When a fuse link blows, a thin wire melts and a sign must spring into view on its end plate. Design the sprung sign. Datum: the plate's outer face, on the link's axis.

- Two 2.5 mm studs stand 5 either side of centre, 20.5 above the axis. They are headed to 3.4 after fitting.
- A 0.2 wire comes straight out of the plate 15 above the axis and holds the sign down for the link's whole life. It should carry no more than 1 N, and it is bent over the sign and welded.
- Held down, everything stays within 3.5 of the plate.
- Room on the plate: 16 either side of centre, from 10 to 32 above the axis.
- Released, the tip moves out at least 4, once, and stays attached.
- Temperature up to 90 °C.
- Yearly need: 200,000.

One folded leaf can be base, spring and sign together. Stainless 301 spring strip, 0.12 mm thick, keeps its force when warm and takes a spot weld. It is blanked and folded on a multi-slide.

The base is 16 × 7 mm with two 2.6 mm holes for the studs. A 5 mm tongue runs up to the fold and comes back down as the flag, between stud heads that are 6.6 mm apart. The fold's inner radius is 0.6 mm, five thicknesses, and the folded leaf stands only 1.4 mm high.

The flag is 16 mm long and opens 26° when free, so its tip travels 16 × sin 26° = 7 mm. Held flat, it pulls on the wire with an estimated 0.5 N. At the fold that gives 0.5 × 13.2 × 6 / (5 × 0.12²), or about 550 MPa, which hard-rolled strip can hold.

A 0.6 mm fork in the tip lets the wire come up through the flag and be bent over it.

The part in OpenSCAD (millimetres):

```openscad
// Indicator spring. Drawn as the wire holds it; set free, the flag stands 26 degrees open.

$fn = 96;

PEG_D = 2.5;
PEG_PITCH = 10;
PEG_Y = 20.5;
LEAF_T = 0.12;
LEAF_W = 16;
LEAF_H = 7;
LEAF_R = 1;
PEG_PLAY = 0.1;
FLAG_W = 5;
FLAG_Y = 11.5;
FORK_W = 0.6;
FOLD_R = 0.6;
FOLD_Y = 27.5;
WIRE_Y = 15;
PEGS = [for (x = [-1, 1]) [x * PEG_PITCH / 2, PEG_Y]];
eps = 0.01;

// A slot with its round end about the origin, running back along -x.
module slot(length, r) {
    hull() {
        circle(r);
        translate([-length, 0]) circle(r);
    }
}

// The spring's base, with its tongue up to the fold.
module leaf_base() {
    difference() {
        // round the inner corners between base and tongue
        offset(r = -LEAF_R) offset(delta = LEAF_R) union() {
            translate([0, PEG_Y])
                offset(r = LEAF_R)
                    square([LEAF_W - 2 * LEAF_R, LEAF_H - 2 * LEAF_R], center = true);
            translate([-FLAG_W / 2, PEG_Y]) square([FLAG_W, FOLD_Y - PEG_Y]);
        }
        for (p = PEGS)
            translate(p) circle(d = PEG_D + PEG_PLAY);
    }
}

// From the fold down to the tip, which is forked for the wire.
module leaf_flag() {
    intersection() {
        // round both corners of each prong; the far end is cut square at the fold
        offset(r = LEAF_R) offset(delta = -LEAF_R) difference() {
            translate([-FLAG_W / 2, FLAG_Y])
                square([FLAG_W, FOLD_Y - FLAG_Y + 2 * LEAF_R]);
            translate([0, WIRE_Y]) rotate(90)
                slot(2 * (WIRE_Y - FLAG_Y), FORK_W / 2);
        }
        translate([-FLAG_W, FLAG_Y - 1]) square([2 * FLAG_W, FOLD_Y - FLAG_Y + 1]);
    }
}

// The half turn that joins the tongue to the flag.
module fold() {
    r = FOLD_R + LEAF_T;
    translate([0, FOLD_Y, r])
        rotate([90, 0, 90])
            linear_extrude(FLAG_W, center = true)
                intersection() {
                    difference() {
                        slot(2 * r, r);
                        slot(2 * r, FOLD_R);
                    }
                    translate([-eps, -2 * r]) square([2 * r, 4 * r]);
                }
}

union() {
    linear_extrude(LEAF_T) leaf_base();
    fold();
    translate([0, 0, LEAF_T + 2 * FOLD_R]) linear_extrude(LEAF_T) leaf_flag();
}
```
